A pipetting robot calibrates itself by touching this part with a conductive probe, first on its top and then at the four edges of a square opening. Dimensions are from the opening's centre and the flat seat underneath.

- Opening: 20 mm square, right through.
- Top: 4.75 ± 0.02 mm above the seat, bare and flat for at least 8 mm round the opening.
- Probe: flat tip, 4 mm across; it must not drop into any other opening. Touches under 5 N, 50 N if one is missed.
- Pocket: 40 mm square, corners R4.25, in an anodised aluminium block. It must not locate the part.
- Two fixed 2.5 mm dowels at (0, ±14), standing 4.5 mm above the seat, locate it.
- Two M2 screws come up at (±15, 0), reach 2 ± 0.5 mm past the seat, and carry the sensing current.
- Wiped with water or 70% ethanol.
- Quantity: 1,000 a year.

The measured edge has to stay sharp, bare and conductive through years of wiping, which points to stainless steel. Grade 303 cuts freely with the small tools needed here. The part is milled from bar, then lightly tumbled and passivated, with no insulating coat.

A 39.5 mm outline leaves 0.25 mm to the pocket on every side and a 9.75 mm band round the window. The window's rim gets no chamfer, since the probe finds it.

One dowel fits a 2.52 mm hole, which sets the place. The other fits a slot 2.55 mm wide and 3.05 mm long, which sets only the angle and forgives a spacing error. With their 0.25 mm chamfers the openings measure at most 3.55 mm, so the 4 mm tip cannot drop in.

The screw threads are blind. Tapped 3.3 mm deep in flat-bottomed holes of 3.9 mm, they leave 0.85 mm of metal above them.

The model, in CadQuery:

```python
"""Target insert."""

import cadquery as cq

INSERT, INSERT_T, INSERT_R = 39.5, 4.75, 4
WINDOW, WINDOW_R = 20, 3.75  # the probe finds its rim, which is only deburred
DOWEL_Y = 14
SLIP_D = 2.52
SLOT_W, SLOT_TRAVEL, MOUTH = 2.55, 0.5, 0.25
DOWELS = [(0, DOWEL_Y), (0, -DOWEL_Y)]  # from the target's centre: in the hole, in the slot
SCREW_D = 2
SCREW_PITCH = 0.4
SCREW_X = 15
THREAD_DEPTH = 3.3
CORE_D, CORE_DEPTH = SCREW_D - SCREW_PITCH, 3.9
SCREWS = [(-SCREW_X, 0), (SCREW_X, 0)]  # from the target's centre

window = (
    cq.Workplane("XY")
    .box(WINDOW, WINDOW, INSERT_T, centered=(True, True, False))
    .edges("|Z")
    .fillet(WINDOW_R)
)
plate = (
    cq.Workplane("XY")
    .box(INSERT, INSERT, INSERT_T, centered=(True, True, False))
    .edges("|Z")
    .fillet(INSERT_R)
    .cut(window)
)

# Dowel hole and slot, chamfered on top
hole = cq.Workplane("XY").pushPoints(DOWELS[:1]).circle(SLIP_D / 2).extrude(INSERT_T)
slot = (
    cq.Workplane("XY")
    .pushPoints(DOWELS[1:])
    .slot2D(SLOT_TRAVEL + SLOT_W, SLOT_W, 90)
    .extrude(INSERT_T)
)
plate = (
    plate.cut(hole)
    .cut(slot)
    .faces(">Z")
    .edges()
    .filter(
        lambda e: abs(e.Center().x) < SLOT_W
        and abs(abs(e.Center().y) - DOWEL_Y) < SLOT_W
    )
    .chamfer(MOUTH)
)

# Blind M2 threads in the underside
cores = cq.Workplane("XY").pushPoints(SCREWS).circle(CORE_D / 2).extrude(CORE_DEPTH)
threads = cq.Workplane("XY").pushPoints(SCREWS).circle(SCREW_D / 2).extrude(THREAD_DEPTH)

result = plate.cut(cores).cut(threads)
```
